Cover the twin scrubbing brushes of a floor robot so that spray stays under the deck. The brushes are 282 mm across, with centres 282 mm apart on a line across the machine. The deck plate follows them as two 136 mm radius discs, its top 80 mm above the floor. It offers six M5 threads, 116 mm from the brush centres, at 0 and ±100 degrees from straight outward. Motors with 126 mm flanges stand on each centre, and between them a bracket 128 mm wide reaches 73 mm behind and 25 mm ahead of the line. Two rubber skirts of 151 mm outside radius hang inside from M4 screws 48 mm up, at 0, ±50 and ±100 degrees. On the centreline a castor sweeps to within 140 mm ahead of the brush line. Expect detergent and knocks; 200 a year.

A wide, shallow shell at 200 a year suits vacuum-formed ABS: the tool is cheap, and the plastic stands detergent and knocks. The nominal wall is 3 mm. The sides lean 1.5 degrees and the top edge is rounded to 14 mm, so the sheet draws evenly and releases.

In plan it is two 156 mm radius discs, which leave room for the skirts. Straight sides between them would stand 156 mm ahead of the brush line and meet the castor at 140. A waist brings the front in to 122 mm there.

The motors and the bracket stand on the plate and rise through the shell, so one long slot, 164 mm wide, is routed in the top. It clears the 126 mm flanges by 19 mm at each side and takes in the bracket. What is left of the top is a narrow rim, stiffened by 4 mm high radial ribs placed between the screw holes.

The model, in CadQuery:

```python
"""Deck shroud. The floor is z = 0; y runs forward, and the brush line lies at y = 75."""

import math
import cadquery as cq

SIDES = (-1, 1)
COVER_WALL = 3
BRUSH_X = 141
BRUSH_Y = 75
DECK_Z = 74
DECK_PLATE = 6
DECK_R = 136
DECK_TOP = DECK_Z + DECK_PLATE
SHROUD_R, SHROUD_Z, SHROUD_WAIST, SHROUD_DRAFT, SHROUD_OPENING = 156, 28, 150, 1.5, 164
SHROUD_RIB, SHROUD_RIB_R, SHROUD_RIB_ANGLES, SHROUD_RIB_FLANK = (40, 16, 4), 116, range(12, 90, 12), 45
SPLASH_SCREWS = (-100, -50, 0, 50, 100)
SPLASH_SCREW_Z = 48


def ring_of(radius, angles):
    return [(radius * math.cos(math.radians(a)), radius * math.sin(math.radians(a))) for a in angles]


SHROUD_SCREWS = [(s * (BRUSH_X + x), y) for s in SIDES for x, y in ring_of(DECK_R - 20, (-100, 0, 100))]


def twin_outline(radius, z):
    """Two discs joined by a shallow waist."""
    waist = SHROUD_R + SHROUD_WAIST
    share, height = radius / waist, math.sqrt(waist ** 2 - BRUSH_X ** 2)
    x, y, neck = BRUSH_X * (1 - share), height * share, height - waist + radius
    return (
        cq.Workplane("XY", origin=(0, BRUSH_Y, z))
        .moveTo(x, -y)
        .threePointArc((BRUSH_X + radius, 0), (x, y))
        .threePointArc((0, neck), (-x, y))
        .threePointArc((-BRUSH_X - radius, 0), (-x, -y))
        .threePointArc((0, -neck), (x, -y))
        .close()
    )


def shroud_body(wall=0):
    top, lean = DECK_TOP + COVER_WALL - wall, math.tan(math.radians(SHROUD_DRAFT))
    body = (
        twin_outline(SHROUD_R - wall + 3 * wall * lean, SHROUD_Z - 3 * wall)
        .extrude(top - SHROUD_Z + 3 * wall, taper=SHROUD_DRAFT)
        .faces(">Z")
        .edges()
        .fillet(14 - wall)
    )
    # Radial ribs stiffen the top round each brush.
    narrower = 2 * wall * math.tan(math.radians(SHROUD_RIB_FLANK / 2))
    length, width = SHROUD_RIB[0] - narrower, SHROUD_RIB[1] - narrower
    first, last, count = SHROUD_RIB_ANGLES[0], SHROUD_RIB_ANGLES[-1], len(SHROUD_RIB_ANGLES)
    ribs = (
        cq.Workplane("XY", origin=(BRUSH_X, BRUSH_Y, top))
        .polarArray(SHROUD_RIB_R, first, last - first, count)
        .slot2D(length, width)
        .polarArray(SHROUD_RIB_R, -last, last - first, count)
        .slot2D(length, width)
        .extrude(SHROUD_RIB[2], taper=90 - SHROUD_RIB_FLANK)
    )
    return body.union(ribs).union(ribs.mirror("YZ"))


shroud = shroud_body().cut(shroud_body(COVER_WALL))

# Splash screws run radially through the skirt.
splash_radius = SHROUD_R - (SPLASH_SCREW_Z - SHROUD_Z) * math.tan(math.radians(SHROUD_DRAFT))
peg = cq.Workplane("YZ", origin=(splash_radius - 6, 0, SPLASH_SCREW_Z)).circle(4.5 / 2).extrude(7)
for a in SPLASH_SCREWS:
    hole = peg.rotate((0, 0, 0), (0, 0, 1), a).translate((BRUSH_X, BRUSH_Y, 0))
    shroud = shroud.cut(hole).cut(hole.mirror("YZ"))

# The brush opening and the deck screws go through the top.
opening = (
    cq.Workplane("XY", origin=(0, BRUSH_Y, DECK_TOP - 1))
    .slot2D(2 * BRUSH_X + SHROUD_OPENING, SHROUD_OPENING)
    .pushPoints(SHROUD_SCREWS)
    .circle(2.75)
    .extrude(10)
)

result = shroud.cut(opening)
```
